- Keeps a 0.72 mm needle from bowing halfway along its length. Rides up and down the needle on an arm.
- Datum: needle axis, top face of the arm.
- Arm: 3 mm thick, M11 x 0.5 thread right through.
- At the top of the stroke the needle's fixed nut, 8.7 mm across, reaches 8.2 mm below the datum; a 1.2 mm stub goes on to 10.2 mm.
- From below, a second guide closes up to the arm. Its 11.5 mm bore surrounds this part; 12.5 mm below the datum begins a 90° funnel, 7.7 mm wide.
- For a needle change the user unscrews first the funnel, then the part, by hand and drops the part out through that 11.5 mm bore.
- The new needle is fitted first. The part is then pushed up over it blind, so the needle's tip enters from above.
- 600 a year, in solvent vapour.

The part has to swallow the nut from above and fit into the next guide from below, so its inside and outside follow those two neighbours.

Inside, a cup 9.1 mm wide and 8.5 mm deep clears the nut by 0.2 mm all round. The cup's drill point has room for the stub. A 2 mm lead follows, then the 1.2 mm needle bore. That bore leaves 0.24 mm a side: it stops a bow without forcing a straight needle. The drill points left in cup and lead steer a new needle toward the bore.

Outside, the body is 11.3 mm, so it drops through the 11.5 mm bore. Below 8.5 mm it tapers at 35° a side to a 2.2 mm tip, steeper than the funnel, which it enters by 2.5 mm without touching.

It is turned from 6061: thread, body and cup in one set-up, taper and needle bore in a second. It is black anodised, with the thread masked.

CAD program (CadQuery, mm):

```python
"""Cone. It unscrews by hand and drops out through the bore of the guide below, so that the needle can be changed."""

import math
import cadquery as cq

FINE = 0.5  # pitch of the cone's thread

UPPER_T = 3
CONE_D, CONE_BODY, CONE_L, CONE_ANGLE, CONE_CUP, CONE_CUP_DEPTH = 11.3, 8.5, 15, 35, 9.1, 8.5
CONE_THREAD, CONE_LEAD, CONE_LEAD_DEPTH = 11, 2, 13.4
CONE_BORE = 1.2


def drill(d, depth):
    """A drill pointing down from z = 0: depth is that of its full diameter."""
    return turned([(d, 0), (d, -depth), (0, -depth - 0.3 * d)])


def turned(profile):
    """Revolves a profile of (diameter, z) about z."""
    closed = [(0, profile[0][1])] * (profile[0][0] > 0) + [(d / 2, z) for d, z in profile] + [(0, profile[-1][1])] * (profile[-1][0] > 0)
    return cq.Workplane("XZ").polyline(closed).close().revolve(360, (0, 0), (0, 1))


def stud(d, pitch, length):
    """Profile of a threaded end under a shoulder at z = 0, with its lead-in and relief."""
    root = round(d - 1.4 * pitch, 1)
    return [(root, -length), (d, -length + (d - root) / 2), (d, -2 * pitch), (root, -2 * pitch), (root, 0)]


CONE_TIP = round(CONE_D - 2 * (CONE_L - CONE_BODY) * math.tan(math.radians(CONE_ANGLE)), 2)
CONE = [(CONE_TIP, -CONE_L), (CONE_D, -CONE_BODY), (CONE_D, -UPPER_T), *[(d, -UPPER_T - z) for d, z in stud(CONE_THREAD, FINE, UPPER_T)[::-1]]]

cone = (
    turned(CONE)
    .cut(drill(CONE_CUP, CONE_CUP_DEPTH))
    .cut(drill(CONE_LEAD, CONE_LEAD_DEPTH))
    .faces("<Z").workplane(origin=(0, 0, -CONE_L))
    .hole(CONE_BORE)
)

result = cone
```
